- Holds a magnet disc, 45 mm across and 20 mm high, while a coil magnetizes it, then lifts it out of the bore.
- Datum: the floor of the bore's plastic liner, on which the part rests. The liner is 56 mm inside, and the top plate's surface is 101.5 mm up.
- The coil's middle is 29 mm up. The disc's middle has to be 1 mm higher, so that the pulse pulls it down into place, with about 40 N.
- An ejector rod, 20 mm thick, lifts the part by 80 mm. It ends in a shoulder and an M16 x 2 stud 19 mm long. The part's rim must then be above the top plate.
- At least 10 mm of the disc's height stays free to grip.
- A loose lid sits on the disc and reaches 11 mm down round it. It must rest on the disc alone.
- Pulsed field above 3 T, no grease. 40 a year.

The disc's middle belongs 30 mm above the liner's floor, and half the disc is 10 mm, so the nest's floor is 20 mm thick. That also gives the rod's M16 stud its full length of thread. The stud ends 1 mm below the disc, which therefore lies on the nest and not on the rod.

The pocket is 8 mm deep. The disc stands 12 mm out of it: more than the 10 mm needed for the grip, and 1 mm more than the lid reaches down, so the lid never lands on the rim. At 45.5 mm across, the pocket lets the disc drop in by hand.

The whole nest is 28 mm high. After the 80 mm lift its rim is 80 + 28 - 101.5 = 6.5 mm above the top plate.

I turn it from acetal, which slides dry on the liner and carries no eddy currents. The outside is 55.5 mm, for 0.5 mm of play, and 1 mm chamfers lead it into the bore and the disc into the pocket.

The part in build123d (millimetres):

```python
"""Nest. Shallow, so that the magnet stands 12 proud and is taken by its sides."""

from build123d import *

LINER_BORE = 56
EDGE = 0.5
BLANK_D = 45
NEST_D, NEST_FLOOR, POCKET_D, POCKET_H = LINER_BORE - 0.5, 20, BLANK_D + 0.5, 8
SPINDLE_D = 16
NEST_H = NEST_FLOOR + POCKET_H
UP = (Align.CENTER, Align.CENTER, Align.MIN)


def make_cup(outside, height, depth):
    with BuildPart() as cup:
        Cylinder(outside / 2, height, align=UP)
        with Locations((0, 0, height)):
            Hole(POCKET_D / 2, depth)
        chamfer(cup.edges().group_by(Axis.Z)[0] + cup.edges().group_by(Axis.Z)[-1], 2 * EDGE)
    return cup.part


cup = make_cup(NEST_D, NEST_H, POCKET_H)
with BuildPart() as nest:
    add(cup)
    Hole(SPINDLE_D / 2)

result = nest.part
```
